This is the driven link of a parallel-jaw robot gripper; it carries a fingertip and swings from 2.5 to 45.5 degrees. Distances are from the driven axis and the link's middle plane.

- Drive: a 6 mm hexagon shaft that ends 24.8 mm each side of the middle. Two sleeves on it end at 21.6 mm each side, and the link must be clamped against them.
- It straddles a body 42 mm thick, whose rounded top reaches 34 mm from the axis.
- Fingertip pivot: parallel to the driven axis, 110 mm away, on a 5 mm pin. The fingertip's tongue is 11 mm wide over its bushes. Its strut, 10 mm thick and 12 mm high, runs from there to a second pivot 18 mm further out and 9 mm lower, and keeps this direction while the link swings outward from upright.
- Torque: 5 N m rated; 13.5 N m at peak, when one finger alone meets something fixed.
- Dry indoor use; low mass matters.
- 100 a year.

The link has to reach round the body and still carry its torque through a small hexagon, so I make it a fork in one piece, milled from 7075. The fork is 43.2 mm wide inside, to meet the sleeves, and its floor lies 35.5 mm from the axis, clear of the body's top. Beyond it the link narrows to a bar 21 x 11.5 mm.

The ears are 3.4 mm thick and end at 25 mm, 0.2 past the shaft, so that end screws clamp them and not the shaft. They are the weakest section in bending: 13.5 N m over two ears with the hexagon cut out (117 mm³) gives 115 MPa, which 7075 bears easily. Both hexagon holes are broached in one pass, so they line up, with 0.04 mm of play.

At the tip, an 11.2 mm slot leaves the tongue 0.2 mm. Its floor lies 10.5 mm from the pivot, for the last half degree of closing: at 10 mm, the strut's lower edges would overlap the floor's 2.6 mm corner radii by 0.08 mm at 2.5 degrees; 10.5 mm leaves 0.4 mm there. The bar's long edges are chamfered 0.7 mm.

CAD program (build123d, mm):

```python
"""Inner link."""

from build123d import *

LINK_L = 110
INNER_T = 11.5
LINK_W = 21
LINK_CHAMFER = 0.7
CHAMFER_FROM = 3.5
YOKE_IN, EAR_OUT, YOKE_OUT, EAR_L = 21.6, 25, 27.5, 7
INNER_CROTCH, INNER_FLARE, INNER_NECK = [(YOKE_IN, 22.5, 8), (8.5, 35.5, 8)], [(YOKE_OUT, 24, 12), (LINK_W / 2, 43.5, 8)], 47
CLEVIS_W = 11.2
CLEVIS_DEPTH = 10.5  # from the pivot; the strut clears the floor's corner radii at 2.5 degrees
HEX_AF = 6
HEX_PLAY = 0.04
TIP_PIN_D = 5
Y = Vector(0, 1, 0)
Z = Vector(0, 0, 1)
BOTH = (1, -1)
UPRIGHT = (Align.CENTER, Align.CENTER, Align.MIN)
CUT, KEEP = Mode.SUBTRACT, Mode.INTERSECT


def outline(*corners, mode=Mode.ADD):
    """A polygon through corners (u, v), or (u, v, radius) where one is rounded."""
    face = Face(Wire.make_polygon([c[:2] for c in corners]))
    for u, v, r in (c for c in corners if len(c) == 3):
        face = face.fillet_2d(r, [face.vertices().sort_by_distance((u, v, 0))[0]])
    add(face, mode=mode)


def panel(u0, u1, v0, v1, r=0, mode=Mode.ADD):
    """A rectangle from u0 to u1 and from v0 to v1."""
    outline(*[(u, v, r) if r else (u, v) for u, v in ((u0, v0), (u1, v0), (u1, v1), (u0, v1))], mode=mode)


def mirrored(*half):
    """The corners of an outline that is symmetric about the v axis."""
    return [*half, *[(-c[0], *c[1:]) for c in reversed(half)]]


def facing(point, way, across=None):
    return Location(Plane(origin=point, z_dir=way, x_dir=across))


def drilled(points, way, d, depth, mode=CUT):
    with Locations([facing(p, way) for p in points]):
        Cylinder(d / 2, depth, align=UPRIGHT, mode=mode)


def yoke_outline(crotch, flare, neck):
    """A link's fork round the body: u across, v along it from the pivot."""
    with BuildSketch() as yoke:
        step = EAR_L + YOKE_OUT - EAR_OUT
        outline(*mirrored((EAR_OUT, -EAR_L), (EAR_OUT, EAR_L, 4), (YOKE_OUT, step), *flare, (LINK_W / 2, neck)))
        outline(*mirrored((YOKE_IN, -EAR_L), *crotch), mode=CUT)
    return yoke.sketch


def link_bar(x, start, end, thickness):
    """The straight part of a link, with the clevis for the tip carrier."""
    with BuildPart() as bar:
        with BuildSketch(Plane.XZ):
            with Locations((x, (start + end) / 2 - thickness / 2)):
                SlotCenterToCenter(end - start + thickness, thickness, rotation=90)
        extrude(amount=LINK_W / 2, both=True)
        chamfer([e for face in bar.faces().filter_by(Plane.XZ) for e in face.edges()], LINK_CHAMFER)
        split(bisect_by=Plane.XY.offset(start + CHAMFER_FROM), keep=Keep.TOP)
        with Locations((x, 0, start)):
            Box(thickness, LINK_W, CHAMFER_FROM, align=UPRIGHT)
        with Locations([facing((x + i * (thickness / 2 + 0.5), j * LINK_W / 2, start + CHAMFER_FROM), -j * Y, Z) for i in BOTH for j in BOTH]):  # run-out of the chamfers
            Cone(LINK_CHAMFER + 0.48, 0, LINK_CHAMFER + 0.48, align=UPRIGHT, mode=CUT)
        with BuildSketch(Plane.YZ.offset(x)):
            panel(-CLEVIS_W / 2, CLEVIS_W / 2, end - CLEVIS_DEPTH, end + 2 * thickness, 2.6)
        extrude(amount=thickness, both=True, mode=CUT)
        drilled([(x, -LINK_W / 2, end)], Y, TIP_PIN_D, LINK_W)
    return bar.part


with BuildPart() as link:
    with BuildSketch(Plane.XZ):
        with Locations((0, LINK_L / 2)):
            SlotCenterToCenter(LINK_L, INNER_T, rotation=90)
        RegularPolygon((HEX_AF + HEX_PLAY) / 2, 6, major_radius=False, mode=CUT)
    extrude(amount=YOKE_OUT, both=True)
    extrude(Plane.YZ * yoke_outline(INNER_CROTCH, INNER_FLARE, INNER_NECK), INNER_T, both=True, mode=KEEP)
    add(link_bar(0, INNER_NECK, LINK_L, INNER_T))

result = link.part
```
